In a toggle gripper, this block rides on the piston rod and pushes two pairs of links. The datum is the rod's end face, on the rod axis, with up toward the jaws.

- Rod end: 5.4 mm across, two flats 4.7 mm apart, 3 mm long, tapped M3 to a depth of 7.5 mm. The block must sit square on it and not turn.
- Link pins: two, 3.96 mm, at ±10.75 mm and 1 mm up. They turn in this part through 47 degrees, greased.
- Links: inner faces 10.2 mm apart.
- Below: a fixed cover at 5.1 mm down when retracted.
- Above: a fixed spacer 10.4 mm up at full stroke, also to be cleared by any screw head.
- Load on each pin: up to 430 N, of which 60 N acts downward and the rest toward the rod.
- Damp surroundings. Build rate 3,000 a year.

Pins that turn under 430 N need a hard bore. The block is milled from C45 square bar, hardened to 45 HRC and zinc plated. Steel this hard takes up hydrogen in plating and can crack, so within four hours it is baked, at 200 °C for 16 hours. The pin holes are honed to 4 mm last, so that the pins turn on hard steel and not on soft zinc; the grease keeps rust out of them. The block measures 32 x 10 x 8 mm without its heels. The 10 mm width leaves 0.1 mm of play at each link and bears the pin at about 12 MPa.

A socket 5.5 x 4.8 mm and 2.5 mm deep takes the rod end. Its floor fixes the height and its flat sides stop rotation. An M3 x 12 screw through the middle clamps 5.5 mm of block and enters the rod 6.5 mm. Its 3 mm head ends 8.5 mm above the datum, 1.9 mm below the spacer.

The pin holes are 3.5 mm above the underside. A heel under each, 5 mm wide and 1 mm high, makes the steel below the hole 2.5 mm thick, as above it. The heels clear the cover by 1.6 mm.

The model, in OpenSCAD:

```openscad
// Cross block. The origin is the middle of its underside, heels aside: 2.5 mm below the datum, the rod's end face. z is up.

$fn = 96;
eps = 0.01;

MOUTH = 0.3;  // chamfer at tapped and reamed mouths
TIE_HOLE = 3.4;
NOSE_D = 5.4;
NOSE_AF = 4.7;
EYE_W = 10;
BLOCK_L = 32;
BLOCK_H = 8;
BLOCK_SPAN = 21.5;  // pin holes: apart
BLOCK_PIN_AT = 3.5;  // and above the underside
// under each pin hole: the wall that closing loads is as thick as the one above
HEEL_W = 5;
HEEL_H = 1;
HEEL_R = 0.5;
// takes the rod's nose: its floor fixes the block's height
SOCKET_DEPTH = 2.5;
SOCKET_PLAY = 0.1;
SOCKET_R = 1.4;
PIN_D = 4;
BLOCK_X = BLOCK_SPAN / 2;

// The room of a reamed or tapped hole with both mouths chamfered, centred on the origin.
module through_hole(d, length, mouth = MOUTH) {
    r = d / 2;
    end = length / 2 + eps;
    wide = r + mouth + eps;
    rotate_extrude()
        polygon([[0, -end], [wide, -end], [r, wide - r - end],
                 [r, end - wide + r], [wide, end], [0, end]]);
}

// Block with its heels, seen from the front; the heels have rounded roots
module block_profile() {
    offset(r = -HEEL_R) offset(delta = HEEL_R) {
        translate([-BLOCK_L / 2, 0])
            square([BLOCK_L, BLOCK_H]);
        for (x = [-BLOCK_X, BLOCK_X])
            translate([x - HEEL_W / 2, -HEEL_H])
                square([HEEL_W, HEEL_H + eps]);
    }
}

// Socket for the rod's nose, its mouth chamfered and the chamfer's outer edge rounded
module socket() {
    corner_x = (NOSE_D + SOCKET_PLAY) / 2 - SOCKET_R;
    corner_y = (NOSE_AF + SOCKET_PLAY) / 2 - SOCKET_R;
    round_at = SOCKET_R + MOUTH + HEEL_R * tan(22.5);
    // Corner radius and height, from the mouth up to the floor
    wall = concat(
        [for (a = [270 : -5 : 225]) [round_at + HEEL_R * cos(a), HEEL_R + HEEL_R * sin(a)]],
        [[SOCKET_R, MOUTH], [SOCKET_R, SOCKET_DEPTH]]
    );
    for (i = [0 : len(wall) - 2])
        hull()
            for (x = [-corner_x, corner_x], y = [-corner_y, corner_y])
                translate([x, y, 0])
                    rotate_extrude()
                        polygon([[0, -eps], [wall[i][0], -eps], wall[i],
                                 wall[i + 1], [0, wall[i + 1][1]]]);
}

difference() {
    rotate([90, 0, 0])
        linear_extrude(EYE_W, center = true)
            block_profile();

    // Socket for the rod's nose, and the hole for its screw
    socket();
    translate([0, 0, SOCKET_DEPTH / 2])
        cylinder(d = TIE_HOLE, h = BLOCK_H);

    // Pin holes above the heels
    for (x = [-BLOCK_X, BLOCK_X])
        translate([x, 0, BLOCK_PIN_AT])
            rotate([90, 0, 0])
                through_hole(PIN_D, EYE_W);
}
```
